We need the lower nose of a pavement delivery robot. It takes knocks and covers the front axle, in rain and sun. Measure from the ground under the robot's centre: x forward, y across, z up, in mm.

- Chassis flange, 6 thick: front face at x 338, |y| to 135, from z 260 up; reachable from behind.
- Side skirts meet it at x 98 above z 327, and at x 144 below.
- The upper body has an opening for its neck, reaching x 288.8 and |y| 158.8, corners 25.8.
- A scanner, 58 across and 61 at its foot, stands at x 286, y 0, z 344 to 377 and looks forward.
- A sensor bar, 144 wide and 14 high, looks forward at z 225.
- Tyres, 200 across, stand at x 247, y ±182 and rise 15.

Stay within x 375, |y| 255 and z 100 to 385. 400 a year.

The nose stands in the sun and has a hollow double-curved shape, so at 400 a year it is injection moulded in ASA with a 3 mm wall. Sides are drafted by 18 mm per metre and level faces by 11.

Four bosses, 8 mm across, run 25 mm back to the chassis flange at y ±120, z 272 and 312. Thread-forming screws enter them from behind the flange, so no head shows outside. Crossed gussets stiffen the bosses; they are 1.2 to 1.8 mm thick, thinner than the wall, to limit sink marks. The bosses' own wall is almost 3 mm thick at the root, as much as the nose's, so shallow sink marks will still form in front of them. So the tool's front face is grained, 0.03 mm deep, to hide them. This face lies square to the tool's draw, so the grain releases freely. It fades out round the corners, since the sides' draft of 1 degree is too little for it.

The rim over the wheels lies at z 227, 12 mm above a risen tyre. A chin reaches below it for the sensor bar. Its slot is 14 mm high and flares outward, so that its edges don't cut the view. The neck has a notch 64 mm wide, which leaves 3 mm on each side of the scanner, and 1.5 at its foot. Toward the skirts the edge stands back 0.6 mm, half of the seam.

CAD program (CadQuery, mm):

```python
"""Front bumper."""

import math
import cadquery as cq

WAY = {"x": (1, 0, 0), "y": (0, 1, 0), "z": (0, 0, 1)}


def across(axis, at):
    """The sketch plane square to an axis: (y, z) across x, (x, z) across y, (x, y) across z."""
    name = {"x": "YZ", "y": "XZ", "z": "XY"}[axis]
    return cq.Location(cq.Plane.named(name, tuple(at * w for w in WAY[axis])))


def both(half):
    """A symmetric outline from the corners of its +u half."""
    return [*half, *((-u, *rest) for u, *rest in reversed(half))]


def outline(points):
    """A face through corners (u, v) or (u, v, radius)."""
    face = cq.Face.makeFromWires(cq.Wire.makePolygon([cq.Vector(*p[:2]) for p in points], close=True))
    for u, v, *radius in points:
        if radius:
            corner = min(face.Vertices(), key=lambda vertex: (vertex.Center() - cq.Vector(u, v)).Length)
            face = face.fillet2D(radius[0], [corner])
    return face


def pad(axis, face, start, end):
    """Extrudes a face along an axis."""
    way = cq.Vector(*WAY[axis]) * (end - start)
    return cq.Workplane(obj=cq.Solid.extrudeLinear(face.moved(across(axis, start)), way))


def blend(axis, sections):
    """Lofts through (place along the axis, face)."""
    wires = [face.moved(across(axis, at)).outerWire() for at, face in sections]
    return cq.Workplane(obj=cq.Solid.makeLoft(wires, True))


HALF_L, HALF_W, CORNER_R, WALL = 366, 250, 66, 3
SEAM_X, SEAM_GAP = 98, 1.2
TAPER, SLOPE = 0.018, 0.011  # draft of the sides and of the level faces
LOWER_Z, LOWER_FOOT_Z, LOWER_CREASE_Z, LOWER_TOP_Z, LOWER_MID_Z = 227, 238, 332, 351, 361
LOWER_INSET, LOWER_MID_INSET, LOWER_MID_X = 26, 12, (186, 160)
SKIRT_Z, SKIRT_CREASE_Z, SKIRT_SEAM_X, SKIRT_SEAM_Z, SKIRT_RIM_Y = 89, 122, 144, 327, 234
SKIRT_X = (200, 137)  # half length of the flat face under the bumpers and at its foot
CHIN_Z, CHIN_X, CHIN_BACK_X, CHIN_Y, CHIN_SLOT, CHIN_BEVEL = 197, 363, 335, (170, 86), (80, 218, 232), 7
WAIST_L, WAIST_W, WAIST_R, WAIST_TOP_Z = 288, 158, 25, 381
BOSS_D = 8
BOSS_PILOT = 3.0
GUSSET_T = (1.2, 1.8)
GUSSET_FLARE = 0.45
CHASSIS_Z = 338
CHASSIS_L = 338
BUMPER_SCREWS = [(y, z) for y in (-120, 120) for z in (292 - 20, 292 + 20)]
SCANNER_X = -286
SCANNER_D = 58


def plan(ends=0, sides=None, r=CORNER_R, wall=0):
    """The body's outline from above, set in at the ends and sides."""
    l, w = HALF_L - ends - wall, HALF_W - (ends if sides is None else sides) - wall
    tip = w - (l - SEAM_X) * TAPER
    return outline(both([(SEAM_X, -w), (l, -tip, r - wall), (l, tip, r - wall), (SEAM_X, w)]))


def waist_plan(wall=0):
    return plan(HALF_L - WAIST_L, HALF_W - WAIST_W, WAIST_R, wall)


def level_limits(low, high):
    """Side view between two level faces, drafted toward the ends."""
    fall = (400 - SEAM_X) * SLOPE
    return outline(both([(SEAM_X, low), (400, low + fall), (400, high - fall), (SEAM_X, high)]))


def add_screw_bosses(body, root, tip, spots):
    """Drafted bosses with crossed gussets and pilot holes, from the end wall at root back to tip."""
    run = root - tip
    reach = BOSS_D / 2 + GUSSET_FLARE * run
    for y, z in spots:
        boss = cq.Solid.makeCone(
            BOSS_D / 2, BOSS_D / 2 + 0.012 * (run + 1), run + 1, cq.Vector(tip, y, z), cq.Vector(1, 0, 0)
        )
        body = body.union(cq.Workplane(obj=boss))
        small, large = (BOSS_D - 1, GUSSET_T[0]), (2 * reach, GUSSET_T[1])
        for a, b in ((small, large), (small[::-1], large[::-1])):
            gusset = (
                cq.Workplane("YZ", origin=(tip + 1, y, z))
                .rect(*a)
                .workplane(offset=run)
                .rect(*b)
                .loft(ruled=True)
            )
            body = body.union(gusset)
    for y, z in spots:
        pilot = cq.Solid.makeCone(
            BOSS_PILOT / 2 + 0.006 * run, BOSS_PILOT / 2 - 0.006 * run, run, cq.Vector(tip, y, z), cq.Vector(1, 0, 0)
        )
        body = body.cut(cq.Workplane(obj=pilot))
    return body


def lower_skin(wall=0):
    crease = LOWER_CREASE_Z - 0.4 * wall

    rise = (370 - LOWER_CREASE_Z) / (LOWER_MID_Z - LOWER_CREASE_Z)
    foot, top = (x - 1.3 * wall for x in LOWER_MID_X)
    side = [(foot + 4, LOWER_CREASE_Z - 5), (top, LOWER_MID_Z - wall - (top - SEAM_X) * SLOPE), (SEAM_X, LOWER_MID_Z - wall)]
    middle = blend("z", [(crease, plan(wall=wall)), (370, plan(LOWER_MID_INSET * rise, wall=1.1 * wall))])
    middle = middle.intersect(pad("y", outline(both(side)), -300, 300))

    wide = plan(-6, r=CORNER_R + 6, wall=1.4 * wall)
    underside = blend("z", [(LOWER_Z - 9, plan(22, r=52, wall=1.4 * wall)), (LOWER_FOOT_Z + 5.5, wide), (400, wide)])
    top, foot = (x - 0.5 * wall for x in SKIRT_X)
    face = outline(both([(foot - 1, SKIRT_CREASE_Z + 3, 14), (top - 1, 260)]))
    rim = outline(both([(foot - 5, SKIRT_Z - 4, 20), (top + 13, 260)]))
    face_y, rim_y = HALF_W + 1.2 - 1.1 * wall, SKIRT_RIM_Y + 1 - 1.1 * wall
    underside = underside.union(blend("y", [(-face_y, face), (-rim_y, rim), (rim_y, rim), (face_y, face)]))

    def chin(inset):
        return outline(both([(CHIN_Y[1] - 0.4 * inset, CHIN_Z + inset, 8), (CHIN_Y[0] - 1.2 * inset, 250)]))

    chin_places = ((CHIN_BACK_X - 5, 0), (CHIN_X - 12 - 0.4 * wall, 1), (CHIN_X - wall, 14 - 0.5 * wall))
    underside = underside.union(blend("x", [(x, chin(inset + wall)) for x, inset in chin_places]))

    skin = blend(
        "z",
        [
            (70, plan(wall=wall)),
            (crease, plan(wall=wall)),
            (LOWER_TOP_Z + 2 - wall, plan(LOWER_INSET + 3, r=48, wall=0.4 * wall)),
        ],
    )
    return (
        skin.intersect(pad("y", level_limits(0, LOWER_TOP_Z + 1 - wall), -300, 300))
        .intersect(underside)
        .union(middle)
        .union(pad("z", waist_plan(wall), LOWER_CREASE_Z, WAIST_TOP_Z + 10))
    )


def skirt_seam(gap):
    """The joint between a bumper and a skirt, from the top down."""
    return [(SEAM_X + gap, 420), (SEAM_X + gap, SKIRT_SEAM_Z + gap + 0.6), (SKIRT_SEAM_X + gap, SKIRT_SEAM_Z + gap, 5), (SKIRT_SEAM_X + gap, 60)]


def chin_limits():
    return outline(both([(CHIN_Y[1] + 2, CHIN_Z - 2), (CHIN_Y[0] - 26, LOWER_Z + 3)]))


def bumper_limits():
    def rim(x):
        return LOWER_Z + (x - 250) * SLOPE

    above = outline([(0, WAIST_TOP_Z + 1), (450, WAIST_TOP_Z + 1 - 450 * SLOPE), (450, 450), (0, 450)])
    return (
        pad("y", outline([*skirt_seam(SEAM_GAP / 2), (420, 60), (420, 420)]), -300, 300)
        .cut(pad("y", above, -300, 300))
        .cut(pad("y", outline([(0, 0), (450, 0), (450, rim(450)), (0, rim(0))]), -SKIRT_RIM_Y, SKIRT_RIM_Y))
        .cut(pad("y", outline([(215, 0), (450, 0), (450, rim(450)), (215, rim(215))]), -300, 300))
        .union(pad("x", chin_limits(), CHIN_BACK_X, 420))
    )


def scanner_notch():
    """Two circles and the tangents between them."""
    a, ra = -SCANNER_X, (SCANNER_D + 6) / 2
    b, rb = -SCANNER_X - 40, (SCANNER_D + 8) / 2
    c = (rb - ra) / (a - b)
    s = math.sqrt(1 - c**2)
    return (
        cq.Workplane("XY", origin=(0, 0, CHASSIS_Z))
        .moveTo(a + ra * c, -ra * s)
        .threePointArc((a + ra, 0), (a + ra * c, ra * s))
        .lineTo(b + rb * c, rb * s)
        .threePointArc((b - rb, 0), (b + rb * c, -rb * s))
        .close()
        .extrude(400 - CHASSIS_Z)
    )


def chin_slot(grow=0):
    y, low, high = CHIN_SLOT
    return outline(both([(y - 6 + grow, low - grow, 3), (y + 3 + grow, high + grow, 3)]))


def make_rear_bumper():
    shell = (
        lower_skin()
        .cut(lower_skin(WALL))
        .intersect(bumper_limits())
        .cut(pad("x", chin_slot(), CHIN_X - 5, HALF_L + 1))
        .cut(blend("x", [(CHIN_X - 2, chin_slot(-0.3)), (HALF_L + 1, chin_slot(CHIN_BEVEL))]))
    )
    return add_screw_bosses(shell, HALF_L - WALL, CHASSIS_L, BUMPER_SCREWS)  # the front face is grained, to hide their sink marks


def make_front_bumper():
    return make_rear_bumper().cut(scanner_notch())


result = make_front_bumper()
```
